- Connects the metal sides of an RJ45 plug to the cast housing round it.
- Datum: middle of the jack's face, 0.75 above the middle of the port's opening; y rearward, z up, mm.
- Plug: sides about 11.6 apart, entering from the front to y 11.
- Port: walls 12.0 apart where the plug is touched. Each has a groove, 13.0 across the pair at the face and slightly narrower inward, z -3.1 to 1.1. From y 8.6 to 11 the passage is 12.89 wide.
- Behind the plug: a housing wall at y 11.0 and a plastic heel at y 11.3 leave a gap, below z -1.3.
- Fitted from behind, before the heel.
- Contact on both sides, about 1 N each, for 750 matings.
- 500,000 a year; dry indoor air.

Both sides of the plug need a contact, and the only place to hold one is the gap behind the plug. A single U of strip does both: two fingers lie in the grooves, and a strap 1.4 mm high is trapped between wall and heel.

I stamp it from 0.2 mm stainless spring steel 301 in a progressive die, with inner bend radii of 0.8 mm, four times the thickness.

A tongue 1.1 mm wide is cut free in each finger and bowed into the port. The plug pushes its crest back 0.2 mm, 4.4 mm from the root. That gives about 1.0 N and 1.5 x 195,000 x 0.2 x 0.2 / 4.4² = 600 MPa, which spring-temper strip bears. The tongue's tip turns back toward the groove, so it doesn't snag the plug, and the groove's wall limits its travel.

CAD program (CadQuery, mm):

```python
"""Ground spring. A U of strip; the plug's screen presses the tongue in each finger back by 0.2, and the groove's wall stops its tip after 0.3.

The origin is at the fingers' mid-height, 1.0 below the brief's datum.
"""

import cadquery as cq

PLUG_NOSE = 11.0
FOIL, FOIL_R = 0.2, 0.8
SPRING_W, FINGER_H, FINGER_TIP, FINGER_R = 12.84, 3.6, 0.4, 0.7
TONGUE_H, TONGUE_TIP, TONGUE_CREST, TONGUE_RISE, TIP_RISE, SLIT, SLIT_FRONT = 1.1, 2.3, 3.4, 0.65, 0.3, 0.3, 1.6
TONGUE_ROOT, SLIT_END, FINGER_END, STRAP_H = 7.4, 7.8, 9.9, 1.4
FINGER_X = (SPRING_W - FOIL) / 2
STRAP_Y = PLUG_NOSE + FOIL / 2
SPRING_PATH = [(-FINGER_X, FINGER_TIP), (-FINGER_X, STRAP_Y), (FINGER_X, STRAP_Y), (FINGER_X, FINGER_TIP)]
TONGUE_PATH = [(FINGER_X, FINGER_END), (FINGER_X, TONGUE_ROOT), (FINGER_X - TONGUE_RISE, TONGUE_CREST), (FINGER_X - TIP_RISE, TONGUE_TIP)]


def bent(path, thickness, radius, height):
    """Spring strip that is bent along a middle line, with its height centred on XY."""
    points = [cq.Vector(x, y, 0) for x, y in path]
    runs = [(b - a).normalized() for a, b in zip(points, points[1:])]
    normals = [cq.Vector(-d.y, d.x, 0) for d in runs]
    miters = [(m + n) * (1 / (1 + m.dot(n))) for m, n in zip(normals, normals[1:])]
    offsets = [n * (thickness / 2) for n in [normals[0], *miters, normals[-1]]]
    left = [p + o for p, o in zip(points, offsets)]
    right = [p - o for p, o in zip(points, offsets)]

    strip = (
        cq.Workplane("XY", origin=(0, 0, -height / 2))
        .polyline([(p.x, p.y) for p in left + right[::-1]])
        .close()
        .extrude(height)
    )
    for i in range(1, len(points) - 1):
        turns_left = runs[i - 1].cross(runs[i]).z > 0
        inner, outer = (left[i], right[i]) if turns_left else (right[i], left[i])
        strip = strip.edges(cq.selectors.NearestToPointSelector(inner.toTuple())).fillet(radius)
        strip = strip.edges(cq.selectors.NearestToPointSelector(outer.toTuple())).fillet(radius + thickness)
    return strip


edge, rear = FINGER_H / 2, PLUG_NOSE + 1

side = (
    cq.Workplane("YZ", origin=(-SPRING_W, 0, 0))
    .polyline([(FINGER_TIP, -edge), (rear, -edge), (rear, STRAP_H - edge), (FINGER_END, STRAP_H - edge), (FINGER_END, edge), (FINGER_TIP, edge)])
    .close()
    .extrude(2 * SPRING_W)
    .edges("|X and <Y")
    .fillet(FINGER_R)
)
slit = (
    cq.Workplane("XY")
    .box(2 * SPRING_W, SLIT_END - SLIT_FRONT, TONGUE_H + 2 * SLIT)
    .translate((0, (SLIT_FRONT + SLIT_END) / 2, 0))
)
tongue = bent(TONGUE_PATH, FOIL, FOIL_R, TONGUE_H)

spring = (
    bent(SPRING_PATH, FOIL, FOIL_R, FINGER_H)
    .intersect(side)
    .cut(slit)
    .union(tongue)
    .union(tongue.mirror("YZ"))
)

result = spring
```
